Three 30 mm fans, 10 mm thick with holes on a 24 mm square, must be held round a printer's hot end. Datum: the nozzle's axis and the underside of the platform above.

In front, a plate's edge lies 13.5 mm before the axis, with two M3 threads 24 mm apart, 3 mm below the datum. The front fan sits there, centred 15 mm down, and cools a 22 mm finned sink on the axis.

An air duct inside the bracket has an open hood on each side. The hoods are 35.3 mm apart at 15 mm down and close in by 10° a side toward the bottom. Inside, each opens from 11.7 to 25.8 mm down and from 8.8 mm before the axis backward, its lower front corner cut off. The side fans sit on them, centred 15 mm down and 4.2 mm behind the axis. The duct is clamped through each side fan's upper rear hole. From 19.2 mm behind the axis the duct steps outward, so the bracket's sides must end there.

The head moves fast, so keep it light. 300 a year.

One folded sheet can hold all three fans: a front plate with a wing bent back on each side. I use 1.2 mm stainless 304, which is stiff enough at that thickness for fans of about 9 g.

The front plate tapers downward, so wings bent at a plain 90° lean in by the 10° that the hoods ask for. It has a 27 mm port for the sink's air, and two holes through which the front fan's screws also hold the bracket.

Each wing is about 30 mm high and reaches 31.5 mm back from its bend. Its port is a 25 mm circle trimmed to the hood's opening, since air let out beside the hood would be lost. Each wing has three screw holes: the two front ones hold the fan, and the upper rear one takes the screw that clamps the duct.

CAD program (build123d, mm):

```python
"""Fan bracket. The sizes of duct and hood, FAN_Z, PORT_Y and PORT_Z count backward from the nozzle's axis and upward from the platform's middle, 5 mm above its underside."""

from collections import namedtuple
from math import cos, radians, sin, tan
from build123d import *

CLEAR = {3: 3.4, 4: 4.5, 5: 5.5, 8: 9}  # clearance holes
EFFECTOR_T = 10
MOUNT_FRONT = -13.5
FAN_S = 30
FAN_HOLES = 24
SHEET_T = 1.2  # thin stainless sheet; every bend has an inner radius of one thickness
SHROUD_W, SHROUD_LEAN, SHROUD_PORT, WING_PORT = 43, 10, 27, 25
SIDE_FAN_Y = 16.5  # along the wing, from its bend
DUCT_WALL = 1.2
DUCT_TOP = -15.5
DUCT_FLOOR = -32
DUCT_FRONT = 25
HOOD_FRONT = -10
HOOD_CHAMFER = 8


def at(origin, z, x=None):
    """A place whose own z axis points along z."""
    return Location(Plane(origin=origin, x_dir=x, z_dir=z))


def rounded(points):
    """A face through corners (x, y) or (x, y, radius)."""
    with BuildSketch() as shape:
        with BuildLine():
            Polyline(*[p[:2] for p in points], close=True)
        make_face()
        for x, y, r in (p for p in points if len(p) > 2):
            fillet(shape.vertices().sort_by_distance((x, y, 0))[0], r)
    face = shape.face()
    return face if face.normal_at().Z > 0 else -face


Flange = namedtuple("Flange", "start end angle face")  # the base lies right of start-end; the face is drawn from start, y outward
Sheet = namedtuple("Sheet", "t base flanges")


def hinge_place(flange):
    return at((*flange.start, 0), (0, 0, 1), Vector(flange.end) - Vector(flange.start))


def flange_place(flange, t):
    return hinge_place(flange) * Pos(0, 0, 2 * t) * Rot(flange.angle, 0, 0) * Pos(0, 0, -2 * t)


FAN_Z = -(EFFECTOR_T + FAN_S) / 2
SHROUD_SCREWS = [(x, (FAN_S - FAN_HOLES) / 2) for x in (-FAN_HOLES / 2, FAN_HOLES / 2)]
WING_L, WING_UP = FAN_S / cos(radians(SHROUD_LEAN)), (1, -1)  # x runs up the right wing and down the left
SIDE_FAN_SCREWS = [(x * FAN_HOLES / 2, -FAN_HOLES / 2) for x in (-1, 1)]  # from the fan's axis, up and backward
DUCT_SCREW = (FAN_HOLES / 2, FAN_HOLES / 2)
PORT_Y, PORT_Z = MOUNT_FRONT + SHEET_T + SIDE_FAN_Y, FAN_Z - SHEET_T * sin(radians(SHROUD_LEAN))  # a side fan's axis, at the wing's inner face
HOOD_SIDE = [(HOOD_FRONT, DUCT_TOP), (HOOD_FRONT, DUCT_FLOOR + HOOD_CHAMFER), (HOOD_FRONT + HOOD_CHAMFER, DUCT_FLOOR), (DUCT_FRONT, DUCT_FLOOR)]


def inside(points, wall):
    """The face within a wall that runs along these corners."""
    with BuildSketch() as shape:
        add(rounded(points))
        offset(amount=-wall, kind=Kind.INTERSECTION)
    return shape.face()


def wing_port(up):
    """The fan's round, as far as the duct's hood covers it."""
    hood = inside([(up * (z - PORT_Z) / cos(radians(SHROUD_LEAN)), y - PORT_Y) for y, z in HOOD_SIDE + [(DUCT_FRONT, DUCT_TOP)]], DUCT_WALL)
    with BuildSketch() as port:
        Circle(WING_PORT / 2)
        add(hood, mode=Mode.INTERSECT)
        fillet(port.vertices(), 1)
    return port.sketch


def shroud_sheet():
    """x right from the nozzle's axis, y down from the platform's underside, z backward from the front plate's outer face, 14.7 mm before the axis."""
    top = SHROUD_W / 2 - 2 * SHEET_T / cos(radians(SHROUD_LEAN))
    bottom = top - FAN_S * tan(radians(SHROUD_LEAN))
    with BuildSketch() as front:
        add(rounded([(top, 0), (bottom, FAN_S), (-bottom, FAN_S), (-top, 0)]))
        with Locations((0, FAN_S / 2)):
            Circle(SHROUD_PORT / 2, mode=Mode.SUBTRACT)
        with Locations(*SHROUD_SCREWS):
            Circle(CLEAR[3] / 2, mode=Mode.SUBTRACT)
    flanges, reach = [], SIDE_FAN_Y + FAN_S / 2
    for ends, up in zip((((bottom, FAN_S), (top, 0)), ((-top, 0), (-bottom, FAN_S))), WING_UP):
        port = wing_port(up)
        with BuildSketch() as wing:
            add(rounded([(0, 0), (WING_L, 0), (WING_L, reach, 2), (0, reach, 2)]))
            with Locations((WING_L / 2, SIDE_FAN_Y)):
                add(port, mode=Mode.SUBTRACT)
                with Locations(*[(up * x, y) for x, y in (*SIDE_FAN_SCREWS, DUCT_SCREW)]):
                    Circle(CLEAR[3] / 2, mode=Mode.SUBTRACT)
        flanges.append(Flange(*ends, 90, wing.face()))
    return Sheet(SHEET_T, front.face(), flanges)


sheet = shroud_sheet()

with BuildPart() as part:
    extrude(sheet.base, amount=sheet.t, dir=(0, 0, 1))
    for flange in sheet.flanges:
        hinge = Plane(hinge_place(flange))
        with BuildSketch(hinge.location * Location(Plane.XZ)):
            Rectangle((Vector(flange.end) - Vector(flange.start)).length, sheet.t, align=(Align.MIN, Align.MIN))
        revolve(axis=Axis(hinge.origin + Vector(0, 0, 2 * sheet.t), hinge.x_dir), revolution_arc=flange.angle)
        with BuildSketch(flange_place(flange, sheet.t)):
            add(flange.face)
        extrude(amount=sheet.t)

result = part.part
```
